- Closes a bank of eight mains outlets from behind, locates its live rails and takes the push of plugs.
- Datum: first outlet's centre; z = 0 where six posts meet it, at x = 13.5, 156.5, 184, y = ±20.5, drilled for 2.9 tapping screws; mm.
- Copper rails, 0.8 thick, flush with z = 0. Line: y = 6 to 13.65, moving out to 10 to 16 from x = 186.5, and 3.5 to 16 from x = 202 to 210. Neutral: its mirror image. Earth: y = ±2.6, and -7 to 3 from x = 189 to 197. All leave at x = -14 as tabs.
- Insulating fins, 1.1 wide, reach 0.7 past z = 0: two at y = ±3.5, x = -12.5 to 183.5; and one across, at x = 199.5, from y = -8.5 to 8.5.
- Four 3.4 wires run behind one edge, a 4 mm cable behind the other. Both need tying.
- Earthed case floor at 16.4.
- 50 N push at any of the first seven outlets, the worst at x = 81, and 60 N at the eighth, at x = 199.5. Flame-retardant. 15,000 a year.

The push at x = 81 falls in the middle of a 143 mm span between screws. A plain 2.6 mm plate, thinned by its pockets, would bend some 24 mm there by simple beam theory, so it would hit the case. Two ribs, 11 mm high and 1.5 thick, raise the section to about 1,400 mm⁴. The sag is then 50 × 143³ / (48 × 2300 × 1400) = 0.9 mm, at 14 MPa. The eighth outlet's 60 N acts 15.5 mm beyond the last screws, with about half that bending moment: 930 N·mm against 1,790. The ribs end 2.8 mm short of the case floor.

It is moulded in PC V0, for insulation and flame rating. One half of the mould forms the pockets and holes, the other the ribs, so no slides are needed.

Pockets 0.8 mm deep follow the rails' outlines with 0.15 mm of play, so the rails drop in and stay put until the outlets close over them. Grooves, which open into the earth rail's pocket, take the fins and lengthen the surface path from earth to line and neutral.

Slots of 4.5 × 2 mm at both edges, at x = 0 and 170, take cable ties.

The model, in CadQuery:

```python
"""Outlet back. The face that meets the posts, the brief's z = 0, is at z = -26.5 here, and the ribs point toward -z."""

import cadquery as cq

M3_CLEAR = 3.4
PINS = {"C13": [(2, 7), (2, -7), (-2, 0)], "C19": [(4, 6.5), (4, -6.5), (-4, 0)]}
NOSE_H = 23  # deep enough for a C19's plug; a C13's needs 18
PITCH, MID_GAP = 27, 8
OUTLET_X = {"C13": [i * PITCH + MID_GAP * (i > 3) for i in range(7)], "C19": [7 * PITCH + MID_GAP + 2.5]}
DRAFT = 0.5
WALL = 1.5
WEB = 1.2
PROUD = 1
FLANGE_W = 50
SCREW_Y = 20.5
BANK_START, C19_X = -14, OUTLET_X["C19"][0]
FLANGES = {"C13": (BANK_START, C19_X - 22.5), "C19": (C19_X - 22.2, C19_X + 16.5)}
BANK_SCREWS = {kind: [(x, y) for x in xs for y in (-SCREW_Y, SCREW_Y)]
               for kind, xs in (("C13", (PITCH / 2, OUTLET_X["C13"][-1] - PITCH / 2)), ("C19", (C19_X - 15.5,)))}
WELL_Z = PROUD - NOSE_H
CUP_Z = WELL_Z - WALL
FIN_T, FIN_X, FIN_Y = WEB + 0.35, (BANK_START + WALL, C19_X - 16), PINS["C13"][0][1] / 2  # fins reach into the back, and part earth from line and neutral
FINS = {"C13": ((FIN_X[1] - FIN_X[0], FIN_T), [(sum(FIN_X) / 2, y) for y in (-FIN_Y, FIN_Y)]), "C19": ((FIN_T, 17), [(C19_X, 0)])}
RAIL_Z, RAIL_T, RAIL_R, RAIL_Y = CUP_Z - 3, 0.8, 0.8, (10.5, -10.5, 0)  # line, neutral, earth
TAB_L = 9.5
TAB_W = 6.3
TAB_X, TAB_Y = BANK_START - TAB_L, (RAIL_Y[0] - TAB_W / 2, RAIL_Y[0] + TAB_W / 2)
RAIL_OUTLINES = {  # their heads at the C19 place them, and they grow along the C13s' blades
    "power": [(TAB_X, TAB_Y[1]), (TAB_X, TAB_Y[0]), (BANK_START, TAB_Y[0]), (BANK_START + 2, 6),
              *[(C19_X + x, y) for x, y in ((-17, 6), (-13, 10), (2.5, 10), (2.5, 3.5), (10.5, 3.5), (10.5, 16), (-15.5, 16), (-18, TAB_Y[1]))]],
    "earth": [(BANK_START + 2, 2.6), (BANK_START, TAB_W / 2), (TAB_X, TAB_W / 2), (TAB_X, -TAB_W / 2), (BANK_START, -TAB_W / 2), (BANK_START + 2, -2.6),
              *[(C19_X + x, y) for x, y in ((-10.5, -2.6), (-10.5, -7), (-2.5, -7), (-2.5, 3), (-10.5, 3), (-12, 2.6))]]}
BACK_L, BACK_T, POCKET_GAP, RIB_Y, RIB_H = FLANGES["C19"][1] - BANK_START, 2.6, 0.15, 11, 11
BACK_Z = RAIL_Z - BACK_T
TIE_X, TIE_Y, TIE_SLOT = (0, OUTLET_X["C13"][-1]), 18, (4.5, 2)


def drafted(outline, z0, z1, angle=DRAFT):
    """A prism that has the outline at z0 and narrows down toward z1."""
    prism = cq.Workplane("XY").placeSketch(outline).extrude(z0 - z1, taper=angle)
    return prism.mirror("XY").translate((0, 0, z0))


def oblong(length, width, radius, places):
    return cq.Sketch().push(places).rect(length, width).reset().vertices().fillet(radius)


def rail_pocket(kind):
    wire = cq.Wire.makePolygon([cq.Vector(x, y, 0) for x, y in RAIL_OUTLINES[kind]], close=True)
    wire = wire.fillet2D(RAIL_R, wire.Vertices())
    return cq.Workplane(obj=wire).toPending().offset2D(POCKET_GAP).extrude(-RAIL_T).translate((0, 0, RAIL_Z))


def back_plate():
    return drafted(oblong(BACK_L, FLANGE_W, 3, [(BANK_START + BACK_L / 2, 0)]), RAIL_Z, BACK_Z, 1)


back = back_plate()
for y in (-RIB_Y, RIB_Y):  # ribs carry a plug's push to the screws
    back = back.union(drafted(oblong(BACK_L - 2, WALL, 0.5, [(BANK_START + BACK_L / 2, y)]), BACK_Z, BACK_Z - RIB_H))

# pockets for rails and fins
top = cq.Workplane("XY", origin=(0, 0, RAIL_Z))
power = rail_pocket("power")
back = back.cut(power).cut(power.mirror("XZ")).cut(rail_pocket("earth"))
for size, places in FINS.values():
    back = back.cut(top.placeSketch(oblong(*size, 0.5, places)).extrude(-RAIL_T))

screws = top.pushPoints(BANK_SCREWS["C13"] + BANK_SCREWS["C19"]).circle(M3_CLEAR / 2).extrude(-BACK_T)
ties = top.placeSketch(
    oblong(*TIE_SLOT, 0.5, [(x, side * TIE_Y) for x in TIE_X for side in (-1, 1)])
).extrude(-BACK_T)
back = back.cut(screws).cut(ties)

result = back
```
